The body of a small outdoor padlock holds its working parts. Datum: centre of the bottom face, z up, x toward the edge that the pins enter.

- Shackle: 6.5 mm legs at x = −14 (long) and 14. The long one ends at z = 7.5 above a 6.5 mm long spring, the short one at z = 25.2. Both need 0.4 mm of overtravel.
- Lock plug: 8.94 mm, axis at x = −0.8, with a 10.8 × 1.5 mm flange at the bottom and lugs up to z = 27.
- Two 5.92 mm bolts on the axis z = 28, loaded from the edge. The one at the long leg pushes up with 900 N over 2.95 mm, the other with less.
- Five 2.42 mm pin stacks at z = 3.9 to 17.5, 3.4 mm apart.
- Plug retainer at z = 21.2: 2.48 mm, head 3.04 × 3 mm.
- Caps, pressed in flush with the edge: 6.64 × 2 mm over the bolts, 2.54 × 4 mm over each pin stack.
- Room: 45 mm wide, 17 mm thick, top below z = 36.
- Rain must drain. 200,000 a year, with no extruded profile available.

Free-cutting brass C360 suits this many holes and needs no coat outdoors. Without an extruded profile, the body is sawn from flat bar, milled to its convex section, bored from top, edge and bottom, then brushed.

It measures 40 × 33.5 mm, 15 mm thick in the middle and 9 mm at the edges. The 6.7 mm leg bores leave 2.65 mm of brass outside them. Their floors at z = 1 and 24.8 suit the spring and the overtravel. A 1.5 mm hole drains the deep one.

The cross bore is 6 mm, with 2.5 mm of brass above it. Each bolt bears there with at most 900 ÷ (5.92 × 2.95) = 52 MPa on average. Its mouth is counterbored 6.6 × 2 mm to seat a cap.

The plug runs in a blind 9 mm bore, recessed 11 × 1.6 mm for its flange. The 2.5 mm pin chambers keep 0.9 mm between them. A 3 mm counterbore gives the retainer's head a shoulder.

The part in FreeCAD (millimetres):

```python
"""Body."""

import FreeCAD as App
import Part
from FreeCAD import Vector
from math import radians, tan

WIDTH, HEIGHT = 40, 33.5
THICK, EDGE_THICK, EDGE_R = 15, 9, 0.4  # middle and edge of the convex section
BEVEL_H, BEVEL_ANGLE = 2.6, 41
LEG_BORE, LONG_FLOOR, SHORT_FLOOR, DRAIN_D = 6.7, 1, 24.8, 1.5
PLUG_BORE, PLUG_BORE_TOP, FLANGE_BORE, FLANGE_DEPTH = 9, 28.2, 11, 1.6
BOLT_BORE, BOLT_Z = 6, 28
FIRST_PIN, PIN_PITCH = 3.9, 3.4  # as the pin stacks
CHAMBER_D = 2.5
PIN_Z = [FIRST_PIN + i * PIN_PITCH for i in range(5)]
RETAINER_Z = 21.2
LEG_X = 14
FLAT = 1.6
PLUG_X = -FLAT / 2
BOLT_CAP_BORE = 6.6
BOLT_CAP_L = 2
RETAINER_BORE = 3
RETAINER_HEAD = 3

a = Vector(WIDTH / 2, -EDGE_THICK / 2, 0)
b = Vector(WIDTH / 2, EDGE_THICK / 2, 0)
c = Vector(-WIDTH / 2, EDGE_THICK / 2, 0)
d = Vector(-WIDTH / 2, -EDGE_THICK / 2, 0)
outline = Part.Wire([
    Part.LineSegment(a, b).toShape(),
    Part.Arc(b, Vector(0, THICK / 2, 0), c).toShape(),
    Part.LineSegment(c, d).toShape(),
    Part.Arc(d, Vector(0, -THICK / 2, 0), a).toShape(),
])
body = Part.Face(outline).extrude(Vector(0, 0, HEIGHT))
upright = [e for e in body.Edges if e.BoundBox.ZLength > HEIGHT / 2]
body = body.makeFillet(EDGE_R, upright)

# crescent bevels
inset = BEVEL_H * tan(radians(BEVEL_ANGLE))
triangle = Part.makePolygon([
    Vector(-WIDTH / 2, THICK / 2 - inset, HEIGHT),
    Vector(-WIDTH / 2, THICK / 2 + inset, HEIGHT - 2 * BEVEL_H),
    Vector(-WIDTH / 2, THICK / 2 + inset, HEIGHT),
    Vector(-WIDTH / 2, THICK / 2 - inset, HEIGHT),
])
bevel = Part.Face(triangle).extrude(Vector(WIDTH, 0, 0))
body = body.cut(bevel).cut(bevel.mirror(Vector(0, 0, 0), Vector(0, 1, 0)))

# leg bores, the long one with a drain
bores = [
    Part.makeCylinder(DRAIN_D / 2, HEIGHT, Vector(-LEG_X, 0, 0)),
    Part.makeCylinder(LEG_BORE / 2, HEIGHT - LONG_FLOOR, Vector(-LEG_X, 0, LONG_FLOOR)),
    Part.makeCylinder(LEG_BORE / 2, HEIGHT - SHORT_FLOOR, Vector(LEG_X, 0, SHORT_FLOOR)),
]

# plug bore, from below
bores += [
    Part.makeCylinder(PLUG_BORE / 2, PLUG_BORE_TOP, Vector(PLUG_X, 0, 0)),
    Part.makeCylinder(FLANGE_BORE / 2, FLANGE_DEPTH, Vector(PLUG_X, 0, 0)),
]


# bolt, retainer and pin bores, from the side
def side_bore(diameter, depth, z):
    return Part.makeCylinder(diameter / 2, depth, Vector(WIDTH / 2, 0, z), Vector(-1, 0, 0))


bores += [
    side_bore(BOLT_BORE, WIDTH / 2 + LEG_X, BOLT_Z),
    side_bore(BOLT_CAP_BORE, BOLT_CAP_L, BOLT_Z),
    side_bore(CHAMBER_D, WIDTH / 2 - PLUG_X, RETAINER_Z),
    side_bore(RETAINER_BORE, RETAINER_HEAD, RETAINER_Z),
]
bores += [side_bore(CHAMBER_D, WIDTH / 2 - PLUG_X, z) for z in PIN_Z]

for bore in bores:
    body = body.cut(bore)

result = body.removeSplitter()
Part.show(result)
```
